- Couples a feed roller's shaft to an idler, so that the upper and lower rollers of a wire-cutting machine turn at the same speed. Four per machine.
- Idler: module 1, 32 teeth, 20° pressure angle, 10 mm wide, its axis 32 mm away. Both gears must turn equally fast.
- Positions are in mm along the axis, rearward from the idler's front face.
- Shaft: 10 mm, with a 3×3×10 parallel key centred at 1.5. A circlip sits at 10.
- In front, at −7, two of the four meet a 13.5 mm shaft shoulder, the others a bearing's inner ring, 13.8 mm across. The outer ring begins at 14.3 mm diameter, level with it, and stands still.
- Load: 2.1 N m at low speed, reversing with every piece; up to 380 rpm.
- Eight hours a day in dusty air, greased twice a year.
- 2,000 a year.

Equal speed with a 32-tooth idler means 32 teeth here, and module 1 then gives the 32 mm centre distance. The teeth are 10 mm wide, like the idler's, and thinned by 0.08 mm for running play.

The load is light: 2.1 / 0.016 = 131 N on a tooth, or 131 / (10 × 1 × 0.36) = 36 N/mm² at its root. Wear decides the material, as dust gets into grease that is seldom renewed. I turn and hob the gear from 42CrMo4 and nitride it. Nitriding distorts little, so the teeth stay as hobbed and only the bore is ground.

A boss fills the 7 mm between the teeth and the shoulder or bearing. It is 18 mm thick, which leaves 2.6 mm over the keyway. Its last millimetre steps down to 14.2 mm, so it presses on the inner ring and misses the outer one; at full thickness it would rub. In this step the keyway leaves only 0.7 mm, and 0.5 mm at its corners. The key ends 2.5 mm short of the step, so that thin wall carries no torque, but nitriding from both sides would harden it right through and it could chip beside the bearing. I coat the step and the keyway's end there with stop-off paint before nitriding, so that they stay tough.

The keyway is broached right through, before the teeth are hobbed.

CAD program (CadQuery, mm):

```python
"""Roller gear."""

import math
import cadquery as cq

SHAFT_D = 10
MODULE = 1
TEETH = 32
BACKLASH = 0.08
GEAR_W = 10
GEAR_BOSS = 7
LEAD_IN = 0.4
ROOT_R = 0.5  # inside corners of pieces that are hardened


def polar(r, angle):
    return r * math.cos(math.radians(angle)), r * math.sin(math.radians(angle))


def gear_outline():
    """Involute teeth of 20 degrees, one of them on +x."""
    pitch = MODULE * TEETH / 2
    base, tip, root = pitch * math.cos(math.radians(20)), pitch + MODULE, pitch - 1.25 * MODULE

    def half_tooth(r):
        roll, at_pitch = math.acos(min(1, base / r)), math.radians(20)
        return math.degrees((math.pi * MODULE / 2 - BACKLASH) / (2 * pitch) + math.tan(at_pitch) - at_pitch - math.tan(roll) + roll)

    radii = [base + (tip - base) * k / 4 for k in range(5)]
    step = 360 / TEETH
    outline = cq.Workplane("XY").moveTo(*polar(root, -half_tooth(base)))
    for k in range(TEETH):
        at = 360 * k / TEETH
        outline = (
            outline.lineTo(*polar(base, at - half_tooth(base)))
            .spline([polar(r, at - half_tooth(r)) for r in radii[1:]], includeCurrent=True)
            .threePointArc(polar(tip, at), polar(tip, at + half_tooth(tip)))
            .spline([polar(r, at + half_tooth(r)) for r in radii[-2::-1]], includeCurrent=True)
            .lineTo(*polar(root, at + half_tooth(base)))
            .threePointArc(polar(root, at + step / 2), polar(root, at + step - half_tooth(base)))
        )
    return outline.close()


gear = (
    gear_outline()
    .extrude(GEAR_W)
    .union(cq.Workplane("XY").circle(9).extrude(1 - GEAR_BOSS))
    .union(cq.Workplane("XY").circle(7.1).extrude(-GEAR_BOSS))
)

# inside corners where the boss meets the teeth and where it steps down
corners = ((9, 0), (7.1, 1 - GEAR_BOSS))
gear = (
    gear.edges("%CIRCLE")
    .filter(lambda e: (round(e.radius(), 3), round(e.Center().z, 3)) in corners)
    .fillet(ROOT_R)
)

# shaft bore, with a lead-in at the mouth
gear = gear.cut(cq.Workplane("XY", origin=(0, 0, -GEAR_BOSS)).circle(SHAFT_D / 2).extrude(GEAR_BOSS + GEAR_W))
gear = gear.faces("<Z").edges(cq.selectors.RadiusNthSelector(0)).chamfer(LEAD_IN)

# DIN 6885 keyway
gear = gear.cut(
    cq.Workplane("XY", origin=(0, 0, -GEAR_BOSS)).box(
        SHAFT_D / 2 + 1.4, 3, GEAR_BOSS + GEAR_W, centered=(False, True, False)
    )
)

result = gear
```
